The head of a compressed air filter hangs between two in-line G1 1/2 pipe studs, 22 mm long and face-sealing, at most 150 mm apart; it leads 400 Nm³/h at 7 bar into the core of an element below and returns clean air from round that element to the opposite pipe. Heights run from the underside of the bowl's lip, which is 111 mm across: the bowl has a male three-start Tr108 x 6 (P2) thread from 5 to 17 mm, a 103.8 mm nose with a 3 mm O-ring at 25 mm on a 99.2 mm root, and a rim at 30 mm that must seat, while the element's 39.6 mm spigot spans 38.5 to 51 mm, with a 2.5 mm O-ring at 46 mm on a 36 mm root, and its three lugs stand on the bowl's rim, within a 99 mm circle and up to 36.5 mm. It holds 16 bar (13.6 kN on the thread), must warn if opened under pressure, and is needed 10,000 times a year.

Two crossing air paths in one pressure-tight piece suit a die casting in aluminium A380, with three slides: one from the collar and one from each port. Seats and threads are machined.

The inlet duct runs to a central riser and ends in a 40 mm socket, which squeezes the spigot's O-ring 20%. The duct has flat sides, 29 mm apart, so that clean air can pass beside it. The socket's mouth lies at 40 mm, 1.5 mm above the element.

The collar has a 112 mm mouth, the thread, a lead-in and a 104 mm bore, again for 20% squeeze. Its wall there is at least 4.5 mm, so hoop stress is at most 1.6 × 52 / 4.5 = 18 MPa. A shoulder at 30 mm stops the bowl; the room inside it, 100 mm across there, clears the element's lugs. A 2 mm vent at 19 mm opens between thread and seal, so air blows off there once the ring leaves its bore.

Each port has 23.5 mm of thread for the 22 mm stud, and the faces are 132 mm apart. An arrow on the crown shows the flow.

The model, in FreeCAD:

```python
"""Head."""

from math import radians, sin, tan

import FreeCAD as App
import Part
from FreeCAD import Vector

PORT_D = 47.803
PORT_MINOR = 44.845
JOINT_D, JOINT_MINOR, JOINT_PITCH = 108, 106, 2  # Tr108 x 6 (P2), ISO 2901, between head and bowl
JOINT_STARTS, JOINT_ANGLE = 3, 30
JOINT_CLEAR, JOINT_ROOT_W = 0.25, 0.7  # once coated, 0.22 stays free over each crest and 0.14 between the flanks
JOINT_LEAD, JOINT_DEPTH = JOINT_STARTS * JOINT_PITCH, (JOINT_D - JOINT_MINOR) / 2 + JOINT_CLEAR
DRAFT = 1
ARROW_L, ARROW_W, ARROW_TIP_L, ARROW_TIP_W, ARROW_H = 32, 2, 5, 7, 0.6
COLLAR_R, RIM_CHAMFER = 58.5, 0.5
WAIST_R, WAIST_Z, WAIST_BLEND = 55.5, 45, 100
CROWN_R, CROWN_Z, CROWN_RISE, CROWN_BLEND, CROWN_T = 39.5, 105, 2, 6, 3.5
PORT_Z, PORT_Y = 80, 66
NECK_R, NECK_BLEND = 29.5, 3
FLANGE_R, FLANGE_FLATS, FLANGE_T, FLANGE_DRAFT = 36, 69, 4, 3
FACE_GROOVE_R, FACE_GROOVE_ROUND, FACE_GROOVE_DEPTH = 31.5, 2.5, 1
PORT_MOUTH_D, PORT_THREAD_L, PORT_BORE_L = 48.1, 23.5, 26  # ISO 1179-1: for a 22 mm stud that seals on the face
DUCT_R, DUCT_Y = 20.5, PORT_Y - PORT_BORE_L
INLET_DUCT_W, OUTLET_DUCT_L, HEAD_WALL, HEAD_BLEND = 29, 10, 3, 1.5
MOUTH_D, MOUTH_L = 112, 4  # takes the bowl's lip
JOINT_FROM_Z, JOINT_TO_Z, JOINT_CHAMFER = 5, 17, 0.7  # the threads overlap for two turns
COLLAR_ROOT_R, COLLAR_RELIEF_R = JOINT_D / 2 + JOINT_CLEAR, 54.4
VENT_D, VENT_Z = 2, 19  # whistles and blows the air off once the bowl's O-ring leaves its bore
SEAL_D, LEAD_IN_Z, LEAD_IN_L = 104, 20.5, 2  # bore for the bowl's O-ring
STOP_Z, ROOM_R = 30, 50  # shoulder that stops the bowl
SOCKET_D, SOCKET_Z, SOCKET_L = 40, 40, 13  # takes the cartridge's spigot
SOCKET_FLARE, RISER_R = 0.8, 18.7
X, Y, Z = Vector(1, 0, 0), Vector(0, 1, 0), Vector(0, 0, 1)
ORIGIN, PORT_CENTRE = Vector(0, 0, 0), Vector(0, 0, PORT_Z)
INLET = Vector(0, 1, 0)
OUTLET = Vector(0, -1, 0)


def rounded(outline, x_dir=X, y_dir=Z, origin=ORIGIN):
    """A face through corners (x, y) or (x, y, fillet)."""
    count = len(outline)
    points = [origin + x_dir * corner[0] + y_dir * corner[1] for corner in outline]
    bends = []
    for i, corner in enumerate(outline):
        point = points[i]
        if len(corner) == 2:
            bends.append((point, None, point))
            continue
        radius = corner[2]
        back = (points[i - 1] - point).normalize()
        ahead = (points[i + 1 - count] - point).normalize()
        half = back.getAngle(ahead) / 2
        reach = radius / tan(half)
        middle = point + (back + ahead).normalize() * (radius / sin(half) - radius)
        bends.append((point + back * reach, middle, point + ahead * reach))
    edges = []
    for i, (start, middle, end) in enumerate(bends):
        if middle is not None:
            edges.append(Part.Arc(start, middle, end).toShape())
        edges.append(Part.LineSegment(end, bends[i + 1 - count][0]).toShape())
    return Part.Face(Part.Wire(edges))


def turned(outline, radial=X, axis=Z, origin=ORIGIN):
    """Revolves corners (radius, height) or (radius, height, fillet) about an axis."""
    return rounded(outline, radial, axis, origin).revolve(origin, axis, 360)


def crossing_edges(body, *parts):
    """Selects the edges of a body along which the skins of its parts cross."""
    skins = [Part.Compound(part.Faces) for part in parts]

    def on_all_skins(edge):
        middle = Part.Vertex(edge.valueAt((edge.FirstParameter + edge.LastParameter) / 2))
        return all(skin.distToShape(middle)[0] < 0.01 for skin in skins)

    return [edge for edge in body.Edges if on_all_skins(edge)]


def joint_ring(outline, root_r, phase):
    """A turned ring with the joint's thread; its grooves open inward."""
    rise = JOINT_DEPTH + JOINT_CLEAR
    foot, mouth = JOINT_ROOT_W / 2, JOINT_ROOT_W / 2 + rise * tan(radians(JOINT_ANGLE / 2))
    profile = Part.makePolygon([
        Vector(root_r, 0, -foot), Vector(root_r - rise, 0, -mouth),
        Vector(root_r - rise, 0, mouth), Vector(root_r, 0, foot), Vector(root_r, 0, -foot),
    ])
    helix = Part.Wire(Part.makeHelix(JOINT_LEAD, JOINT_LEAD, root_r).Edges)
    turn = helix.makePipeShell([profile], True, True)
    ring = turned(outline)
    for z in range(JOINT_FROM_Z - JOINT_LEAD - JOINT_PITCH, JOINT_TO_Z + JOINT_PITCH, JOINT_PITCH):
        ring = ring.cut(turn.translated(Vector(0, 0, z + phase)))
    return ring


def arrow():
    """Points toward -y."""
    tip, barb = -ARROW_L / 2, ARROW_TIP_L - ARROW_L / 2
    return rounded([(tip, 0), (barb, -ARROW_TIP_W / 2), (barb, -ARROW_W / 2), (-tip, -ARROW_W / 2),
                    (-tip, ARROW_W / 2), (barb, ARROW_W / 2), (barb, ARROW_TIP_W / 2)],
                   Y, X, Vector(0, 0, CROWN_Z))


def head_hollow():
    # The ring space for clean air, and the riser in its middle that feeds the cartridge
    roof_z, boss_y = CROWN_Z - CROWN_T, DUCT_Y - HEAD_WALL
    duct_x, duct_z = INLET_DUCT_W / 2 + HEAD_WALL, PORT_Z - DUCT_R - HEAD_WALL
    arch = rounded([(0.8 - duct_x, duct_z, DUCT_R / 2), (duct_x - 0.8, duct_z, DUCT_R / 2),
                    (duct_x + 0.5, CROWN_Z), (-duct_x - 0.5, CROWN_Z)])
    wall_r, wall_h = SOCKET_D / 2 + HEAD_WALL, CROWN_Z - SOCKET_Z
    walls = Part.makeCone(wall_r, wall_r + wall_h * tan(radians(DRAFT)), wall_h, Vector(0, 0, SOCKET_Z))
    walls = walls.fuse(arch.extrude(Y * PORT_Y))
    room = turned([(0, STOP_Z), (ROOM_R, STOP_Z), (ROOM_R - 0.8, WAIST_Z + 11, 20),
                   (CROWN_R - 2.4, roof_z, CROWN_BLEND - HEAD_WALL), (0, roof_z + CROWN_RISE)], Y)
    hollow = room.cut(walls)
    hollow = hollow.makeFillet(HEAD_BLEND, crossing_edges(hollow, room, walls))
    # A boss with a drafted face stands behind each port's thread
    for side in (1, -1):
        rim = Part.makeCircle(PORT_D / 2 + HEAD_WALL, Vector(0, side * boss_y, PORT_Z),
                              Vector(0, 1, side * tan(radians(2 * DRAFT))))
        boss = Part.Face(Part.Wire([rim])).extrude(Vector(0, side * (PORT_Y - boss_y), 0))
        hollow = hollow.cut(boss)
    return hollow.fuse(turned([(0, SOCKET_Z), (RISER_R, SOCKET_Z), (RISER_R - 1.3, roof_z + CROWN_RISE, 2),
                               (0, roof_z + CROWN_RISE)]))


def duct(port):
    # The inlet's flat-sided duct runs on into the riser; the outlet's ends in the ring space
    length = DUCT_Y if port is INLET else OUTLET_DUCT_L
    narrowing = length * tan(radians(1.5))
    body = turned([(0, DUCT_Y - length), (DUCT_R - narrowing, DUCT_Y - length), (DUCT_R, DUCT_Y), (0, DUCT_Y)],
                  X, port, PORT_CENTRE)
    if port is INLET:
        wide = INLET_DUCT_W / 2
        flats = rounded([(narrowing - wide, 0), (wide - narrowing, 0), (wide, DUCT_Y), (-wide, DUCT_Y)],
                        X, Y, Vector(0, 0, PORT_Z - PORT_D / 2))
        body = body.common(flats.extrude(Z * PORT_D))
    return body


def head_outside():
    """The bell and the tube of the two ports across it, solid."""
    back = PORT_Y - FLANGE_T
    groove_y = PORT_Y + FACE_GROOVE_ROUND - FACE_GROOVE_DEPTH
    tube = turned([(0, -PORT_Y), (FLANGE_R - 0.2, -PORT_Y, 0.8), (FLANGE_R, -back), (NECK_R, 1.5 - back, 1.5),
                   (NECK_R, back - 1.5, 1.5), (FLANGE_R, back), (FLANGE_R - 0.2, PORT_Y, 0.8), (0, PORT_Y)],
                  Z, Y, PORT_CENTRE)
    # This groove takes the seal between two coupled housings
    for y in (-groove_y, groove_y):
        tube = tube.cut(Part.makeTorus(FACE_GROOVE_R, FACE_GROOVE_ROUND, Vector(0, y, PORT_Z), Y))
    # Four flats on each flange
    near = FLANGE_FLATS / 2 + PORT_Y * tan(radians(FLANGE_DRAFT))
    far = near - (PORT_Y + 1) * tan(radians(FLANGE_DRAFT))
    flats = Part.makeWedge(-near, 0, -near, -far, -far, near, PORT_Y + 1, near, far, far)
    flats = flats.fuse(flats.mirror(ORIGIN, Y)).translated(PORT_CENTRE)
    tube = tube.common(flats)
    bell = turned([(0, 0), (COLLAR_R, 0), (WAIST_R, WAIST_Z, WAIST_BLEND), (CROWN_R, CROWN_Z, CROWN_BLEND),
                   (0, CROWN_Z + CROWN_RISE)], Y)
    head = tube.fuse(bell)
    head = head.makeFillet(NECK_BLEND, crossing_edges(head, tube, bell))
    # An arrow on the crown points from inlet to outlet
    raised = Part.makeCylinder(NECK_R, 2 * ARROW_L, Vector(0, ARROW_L, PORT_Z + ARROW_H), OUTLET)
    return head.fuse(arrow().extrude(Z * NECK_R).common(raised))


COLLAR_BORE = [(MOUTH_D / 2, 0), (MOUTH_D / 2, MOUTH_L), (COLLAR_RELIEF_R, JOINT_FROM_Z)]
COLLAR_CREST = [(COLLAR_RELIEF_R, JOINT_FROM_Z), (JOINT_MINOR / 2, JOINT_FROM_Z + JOINT_CHAMFER), (JOINT_MINOR / 2, JOINT_TO_Z)]
SEAL_BORE = [(JOINT_MINOR / 2, LEAD_IN_Z), (SEAL_D / 2, LEAD_IN_Z + LEAD_IN_L), (SEAL_D / 2, STOP_Z)]

head = head_outside()
head = head.makeChamfer(RIM_CHAMFER, [edge for edge in head.Edges if edge.BoundBox.ZMax < 0.01])
# Collar: mouth, thread, relief, lead-in, seal bore and the shoulder that stops the bowl
head = head.cut(turned([(0, 0), *COLLAR_BORE, (COLLAR_RELIEF_R, LEAD_IN_Z), *SEAL_BORE, (0, STOP_Z)]))
head = head.cut(Part.makeCylinder(VENT_D / 2, COLLAR_R - ROOM_R, Vector(-COLLAR_R, 0, VENT_Z), X))
head = head.cut(head_hollow())
head = head.cut(turned([(0, SOCKET_Z), (SOCKET_D / 2 + SOCKET_FLARE, SOCKET_Z), (SOCKET_D / 2, SOCKET_Z + LEAD_IN_L),
                        (SOCKET_D / 2, SOCKET_Z + SOCKET_L), (0, SOCKET_Z + SOCKET_L)]))
for port in (INLET, OUTLET):
    head = head.cut(turned([(0, DUCT_Y), (PORT_MINOR / 2, DUCT_Y), (PORT_MINOR / 2, PORT_Y - PORT_THREAD_L),
                            (PORT_D / 2, PORT_Y - PORT_THREAD_L), (PORT_D / 2, PORT_Y - (PORT_MOUTH_D - PORT_D) / 2),
                            (PORT_MOUTH_D / 2, PORT_Y), (0, PORT_Y)], Z, port, PORT_CENTRE))
    head = head.cut(duct(port))
head = head.fuse(joint_ring([*COLLAR_CREST, (MOUTH_D / 2, JOINT_TO_Z), (MOUTH_D / 2, JOINT_FROM_Z)],
                            COLLAR_ROOT_R, JOINT_PITCH / 4))

result = head
Part.show(result)
```
